- Closes the belt room on one side of a robot's wrist, against clay dust, knocks and fingers.
- Datum: the wrist's pivot axis, at the flat face the cover sits on. X runs forward.
- The face is an oval: 88 mm radius about the datum, 76 mm about x = −214 mm, joined by tangents.
- It has fourteen M6 threads, 11 mm inside its edge: four round the front, four pairs along the sides, two at the rear. The wrist's flange swings by close behind the pair at x = −80 mm: screws may enter 6 mm there, 11 mm elsewhere.
- Two pulleys, 60 mm across with the belt, turn at x = 0 and −207 mm; their screws stand 33 mm off the face.
- Between them an idler pushes the belt out to 45 mm from the centre line, up to 29 mm high.
- A 15 mm cap at x = −72 mm, 42 mm above the centre line, stands 21 mm high.
- Outside, an arm on the wrist's swinging part passes 5 mm from the face's edge at full bend.
- 400 a year.

The highest things inside are the pulley screws, at 33 mm. The hollow is 37 mm deep and the crown 10 mm thick, so the cover stands 47 mm off the face. It is a dome: it leaves no corner to catch, and inside and outside both narrow upward, so pattern and core draw cleanly from the sand. A356 keeps it light at the end of the arm.

At the joint the hollow starts 21 mm inside the edge. That gives a broad rim for sealant and leaves metal on both sides of the screw holes. The hollow still clears the belt where the idler pushes it out.

Screw heads sit 14 mm above the joint, in notches that open outward, so a key gets in straight and dirt falls out. The screws are M6 × 25, but M6 × 20 in the pair at x = −80 mm, where longer ones would touch the swinging flange. The joint face is milled, and the holes are drilled and spot-faced. The crown also has a hole tapped M16 × 1.5 for a screw plug.

CAD program (build123d, mm):

```python
"""Far wrist cover."""

import math
from typing import NamedTuple
from build123d import *

PITCH = {3: 0.5, 4: 0.7, 5: 0.8, 6: 1, 8: 1.25, 10: 1.5, 12: 1.75, 14: 2, 16: 2, 20: 2.5, 24: 3}
TAP_DRILL = {3: 2.5, 4: 3.3, 5: 4.2, 6: 5, 8: 6.8, 10: 8.5, 12: 10.2, 14: 12, 16: 14, 20: 17.5, 24: 21}
CLEAR = {3: 3.4, 4: 4.5, 5: 5.5, 6: 6.6, 8: 9, 10: 11, 12: 13.5, 16: 17.5, 24: 26}
AXES = {"X": Vector(1, 0, 0), "Y": Vector(0, 1, 0), "Z": Vector(0, 0, 1)}


def polar(r, angle, at=(0, 0)):
    return at[0] + r * math.cos(math.radians(angle)), at[1] + r * math.sin(math.radians(angle))


def square(w, h, at=(0, 0), *radius):
    """The four corners of a rectangle, each with the radius if one is given."""
    return [(at[0] + u * w / 2, at[1] + v * h / 2, *radius) for u, v in ((1, 1), (-1, 1), (-1, -1), (1, -1))]


def level(axis, at):
    """The sketch plane square to an axis. Its coordinates are (y, z), (x, z) or (x, y)."""
    return {"X": Plane.YZ.offset(at), "Y": Plane.XZ.offset(-at), "Z": Plane.XY.offset(at)}[axis]


def outline(corners):
    """A face from corners (u, v) or (u, v, radius)."""
    with BuildSketch() as sketch:
        with BuildLine():
            Polyline([c[:2] for c in corners], close=True)
        make_face()
        for u, v, radius in (c for c in corners if len(c) == 3):
            fillet(sketch.vertices().sort_by_distance((u, v, 0))[0], radius)
    return sketch.face()


def prism(axis, start, end, corners, draft=0):
    """An outline extruded along an axis; it narrows toward the end by the draft."""
    with BuildPart() as body:
        with BuildSketch(level(axis, start)):
            add(corners if isinstance(corners, Face) else outline(corners))
        extrude(amount=start - end if axis == "Y" else end - start, taper=draft)
    return body.part


def turned(axis, profile, at=(0, 0)):
    """A profile of corners (r, place along the axis) revolved about an axis."""
    plane = level(axis, 0)
    origin = plane.from_local_coords(at)
    with BuildPart() as body:
        with BuildSketch(Plane(origin, plane.x_dir, plane.x_dir.cross(AXES[axis]))):
            add(outline(profile))
        revolve(axis=Axis(origin, AXES[axis]))
    return body.part


class Pocket(NamedTuple):
    """A face or pocket inside an outline whose corners a cutter can follow."""

    axis: str
    corners: list
    top: float
    floor: float

    def solids(self):
        return [prism(self.axis, self.top, self.floor, self.corners)]


class Holes(NamedTuple):
    """Holes that are full size from top to floor: drill, tap, fine (tapped at 1.5 pitch), ream, pin (reamed in a jig, to the drill's point), bore, or spot (flat bottom)."""

    axis: str
    d: float
    top: float
    floor: float
    points: list
    kind: str = "drill"

    def drilled(self):
        """The drill's diameter, and how far its full diameter goes past the floor."""
        if self.kind == "tap":
            return TAP_DRILL[self.d], 3 * PITCH[self.d]
        return {"fine": (self.d - 1.5, 4.5), "ream": (self.d - 0.3, 2 if self.d < 25 else 0), "pin": (self.d - 0.2, 0), "bore": (self.d - 0.5, 0)}.get(self.kind, (self.d, 0))

    def solids(self):
        up, (core, past) = math.copysign(1, self.top - self.floor), self.drilled()
        point = 0 if self.kind in ("spot", "bore") else core / 2 * math.tan(math.radians(31 if core > 25 or self.kind == "pin" else 20))
        pilot = [(core / 2, self.floor), (core / 2, self.floor - up * past)] if past else []
        one = turned(self.axis, [(0, self.top), (self.d / 2, self.top), (self.d / 2, self.floor), *pilot, (0, self.floor - up * (past + point))])
        return [Pos(level(self.axis, 0).from_local_coords(p)) * one for p in self.points]


def cored(outside, core):
    with BuildPart() as casting:
        add(outside)
        add(core, mode=Mode.SUBTRACT)
    return casting.part


def swung(corners, angle, at=(0, 0)):
    """Corners turned about the origin and then moved."""
    return [(*polar(math.hypot(u, v), angle + math.degrees(math.atan2(v, u)), at), *r) for u, v, *r in corners]


CHEEK_R = 88
TAIL_R = 76
TAIL_AT = -214
COVER_RIM, COVER_SEAT, COVER_FACING = 11, 14, square(420, 236, (-91, 0), 11)
COVER_SCREWS = [
    *[polar(CHEEK_R - COVER_RIM, a) for a in (-75, -25, 25, 75)],
    *[(x, side * (CHEEK_R - COVER_RIM - (CHEEK_R - TAIL_R) * x / TAIL_AT)) for x in (-28, -80, -132, -185) for side in (-1, 1)],
    *[polar(TAIL_R - COVER_RIM, a, (TAIL_AT, 0)) for a in (120, 240)],
]
COVER_PLUG = (-42, 0)
PLUG_SEAT = 44


def two_arcs(r_nose, r_tail, span):
    """An arc about the origin, one about a point span along -x, and their tangents."""
    slope = 90 + math.degrees(math.asin((r_nose - r_tail) / span))
    nose = [polar(r_nose, a) for a in (-slope, 0, slope)]
    tail = [polar(r_tail, a, (-span, 0)) for a in (slope, 180, -slope)]
    with BuildSketch() as sketch:
        with BuildLine():
            ThreePointArc(*nose)
            Line(nose[2], tail[0])
            ThreePointArc(*tail)
            Line(tail[2], nose[0])
        make_face()
    return sketch.face()


def cheek_outline(inset=0):
    return two_arcs(CHEEK_R - inset, TAIL_R - inset, -TAIL_AT)


def dome(shape, rows):
    with BuildPart() as body:
        for z, inset in rows:
            with BuildSketch(Plane.XY.offset(z)):
                add(shape(inset))
        loft()
    return body.part


def cover_cuts(points, top, seat):
    return [
        Pocket("Z", COVER_FACING, -3, 0),
        Holes("Z", 12, top, seat, points, "spot"),
        Holes("Z", CLEAR[6], seat, -0.5, points, "spot"),
        Holes("Z", 26, PLUG_SEAT + 4, PLUG_SEAT, [COVER_PLUG], "spot"),
        Holes("Z", 16, PLUG_SEAT, 32, [COVER_PLUG], "fine"),
    ]


FAR_COVER_CUTS = cover_cuts(COVER_SCREWS, COVER_SEAT + 2, COVER_SEAT)


def far_cover_outside():
    """An oval dome, notched at each screw."""
    with BuildPart() as cover:
        add(dome(cheek_outline, [(-3, -0.3), (12, 1.5), (26, 8), (37, 21), (44, 40), (47, 60)]))
        for x, y in COVER_SCREWS:
            outward = math.degrees(math.atan2(y, x - min(max(x, TAIL_AT), 0)))
            add(prism("Z", 50, COVER_SEAT + 2, swung(square(40, 16.6, (11.7, 0), 8), outward, (x, y)), 2), mode=Mode.SUBTRACT)
    return cover.part


def far_cover_core():
    return dome(cheek_outline, [(-4, 21), (10, 22), (22, 25), (31, 33), (37, 48)])


blank = cored(far_cover_outside(), far_cover_core())
cuts = FAR_COVER_CUTS

with BuildPart() as piece:
    add(blank)
    add([solid for cut in cuts for solid in cut.solids()], mode=Mode.SUBTRACT)

result = piece.part
```
